- Turns the push of a gland nut into an even grip round a rubber cable sleeve, for cables of 7 to 11 mm.
- Datum: a hard shoulder inside the gland's tube, on which the part stands.
- The tube's bore is 16.2 mm, the shoulder's inner edge 14.3 mm. Four teeth on the shoulder, 1.8 mm wide and 1 mm high, are there to stop the part turning with the nut.
- The rubber sleeve inside is 14.1 mm in diameter and ends 14 mm above the shoulder.
- The nut's inner cone narrows from 16.6 to 11.2 mm over 2.8 mm. It starts 13.5 mm above the shoulder and advances 3 mm.
- For a 7 mm cable the grip must close by 2.0 mm on each side.
- It should open again when the nut is loosened. 100,000 a year.

To close by 2 mm a side and open again, the part has to bend, so I split a thin sleeve into twelve fingers on a solid ring. PA6 is tough enough. With fingers 0.8 mm thick and 11 mm long, bent 2.25 mm, the strain at the root is about 1.5 × 0.8 × 2.25 / 11² = 2.2%.

When the tips close, each slot there must lose about 1.2 mm. A parallel 0.8 mm slot would shut first and jam. I widen the slots from 0.8 mm at the ring to about 1.8 mm at the tips; the taper also lets the mould's blades draw out.

The ring is 3 mm high and stands on the shoulder, so the nut's push goes into the tube and not into the rubber. Four notches in it fit the shoulder's teeth with 0.15 mm of play on each side.

The model, in FreeCAD:

```python
"""Collar."""

import math

import FreeCAD as App
import Part
from FreeCAD import Vector

SHUT_DRAFT = 3
THREAD_D = 20
COLLAR_BORE = 16.2
SLEEVE_D = 14.1
COLLAR_LENGTH, COLLAR_RING, COLLAR_WALL, COLLAR_LEAN = 14, 3, 0.8, 0.12
FINGERS, FINGER_GAP, FINGER_TAPER, KEYS, KEY_WIDTH, KEY_HEIGHT = 12, 0.8, 2.5, 4, 1.8, 1


def prism(x0, x1, width, z0, z1, angle):
    """A bar along X, of the given width at z0; its sides narrow on the way to z1 by the draft angle."""
    low = width / 2
    high = low - (z1 - z0) * math.tan(math.radians(angle))
    corners = [(-low, z0), (low, z0), (high, z1), (-high, z1), (-low, z0)]
    profile = Part.makePolygon([Vector(x0, y, z) for y, z in corners])
    return Part.Face(profile).extrude(Vector(x1 - x0, 0, 0))


def turned(profile):
    """A solid about Z from (radius, height) corners."""
    wire = Part.makePolygon([Vector(r, 0, z) for r, z in profile + profile[:1]])
    return Part.Face(wire).revolve(Vector(0, 0, 0), Vector(0, 0, 1), 360)


def polar(shape, count, start=0):
    """Copies of the shape, evenly spaced about Z."""
    return [shape.rotated(Vector(0, 0, 0), Vector(0, 0, 1), start + i * 360 / count) for i in range(count)]


def collar_keys(play=0):
    """Teeth on the gland's shoulder that keep the collar from turning with the nut."""
    key = prism(0, THREAD_D / 2, KEY_WIDTH + 2 * play, 0, KEY_HEIGHT + play, SHUT_DRAFT)
    return polar(key, KEYS, 180 / KEYS)


def collar_slots():
    slot = prism(SLEEVE_D / 2 - 0.3, COLLAR_BORE / 2 + 1, FINGER_GAP, COLLAR_RING, COLLAR_LENGTH + 1, -FINGER_TAPER)
    return polar(slot, FINGERS)


def make_collar():
    """Fingers that the nut's cone closes on the cable seal."""
    bore, skin, tip = SLEEVE_D / 2, SLEEVE_D / 2 + COLLAR_WALL, COLLAR_LENGTH
    collar = turned([(bore + COLLAR_LEAN, 0), (skin + COLLAR_LEAN, 0), (skin, tip - 0.3), (skin - 0.3, tip), (bore, tip)])
    return collar.cut(collar_slots() + collar_keys(0.15))


result = make_collar()
Part.show(result)
```
